Leaking parcels can drip through an open slot in a robot's deck onto its control board. A small roof is needed between them. Take x to the right and y to the rear from the robot's centre, and heights from the floor.

The slot is 34 mm wide, centred at y = −102.5, and runs from the left edge to x = −40. The board lies at 40 mm and covers x = −110 to 136, y = −150 to −72; its plugs and leads under the slot reach about 85 mm. A steel cheek stands behind it with its front face at y = −68. It has M4 threads at x = −104 and −80, 115 mm up. A tray arm swings through the slot, and at its lowest it is 120 mm up at x = −112, rising to the right. The roof carries only its own weight. Build 200 a year.

With no load but its own weight, one strip of 1.5 mm 5052 aluminium is enough, laser-cut and folded once. It stays uncoated, as this alloy does not rust.

A low upright edge, 13 mm high, screws to the cheek with two M4. From its foot the roof runs forward and falls by 10 degrees, so liquid drains away from the cheek. It ends about 5 mm ahead of the board's front edge and drips there.

In width it covers x = −112 to −28. That begins just left of the board and passes the slot's inner end by 12 mm, to catch splashes. To the left of it the control board has ended, but the left driver's motor plug stays uncovered.

The roof's underside drops from 105 mm at the cheek to 90 at the front. It stays above the plugs and leads, and below the arm at its lowest. The free corners are rounded.

The part in OpenSCAD (millimetres):

```openscad
/* Drip shield. A roof under the deck's front slot, which sheds ahead of the control board; y is up, and z runs forward from the cheek. */

$fn = 96;

SKIN = 1.5;
SKIN_BEND = 1.5;
CLEAR_M4 = 4.5;
SHIELD_X = [-112, -28];
SHIELD_Z = [108, 121];
SHIELD_L = 86;
SHIELD_SLOPE = 10;
SHIELD_SCREWS = [[-104, 115], [-80, 115]];

half = (SHIELD_X[1] - SHIELD_X[0]) / 2;
middle = (SHIELD_X[0] + SHIELD_X[1]) / 2;
root = SHIELD_Z[0];
top = SHIELD_Z[1];
angle = 90 - SHIELD_SLOPE;
centre = SKIN + SKIN_BEND;  // height of the bend's axis
steps = 24;
eps = 0.01;

function bend(r, a) = [r * sin(a), centre - r * cos(a)];

// Holes through the sheet that lies on XY.
module holes(d, places, deep = 10) {
    for (p = places)
        translate([p[0], p[1], -0.5])
            cylinder(d = d, h = deep + 1);
}

// The folded sheet from the side: x away from the root, y out of the sheet.
module section() {
    run = SHIELD_L * [cos(angle), sin(angle)];
    polygon(concat(
        [[root - top, 0]],
        [for (i = [0 : steps]) bend(centre, angle * i / steps)],
        [bend(centre, angle) + run, bend(SKIN_BEND, angle) + run],
        [for (i = [steps : -1 : 0]) bend(SKIN_BEND, angle * i / steps)],
        [[root - top, SKIN]]
    ));
}

// Cuts the two far corners of a tab round.
module round_corners(length, r) {
    translate([0, 0, -eps])
        linear_extrude(SKIN + 2 * eps)
            for (side = [0, 1])
                mirror([side, 0])
                    translate([half - r, length - r])
                        difference() {
                            square(r + eps);
                            circle(r);
                        }
}

difference() {
    translate([middle, root, 0])
        difference() {
            rotate([90, 0, -90])
                linear_extrude(2 * half, center = true)
                    section();

            round_corners(top - root, 4);

            rotate([0, 0, 180])
                translate([0, 0, centre])
                    rotate([angle, 0, 0])
                        translate([0, 0, -centre])
                            round_corners(SHIELD_L, 6);
        }

    holes(CLEAR_M4, SHIELD_SCREWS);
}
```
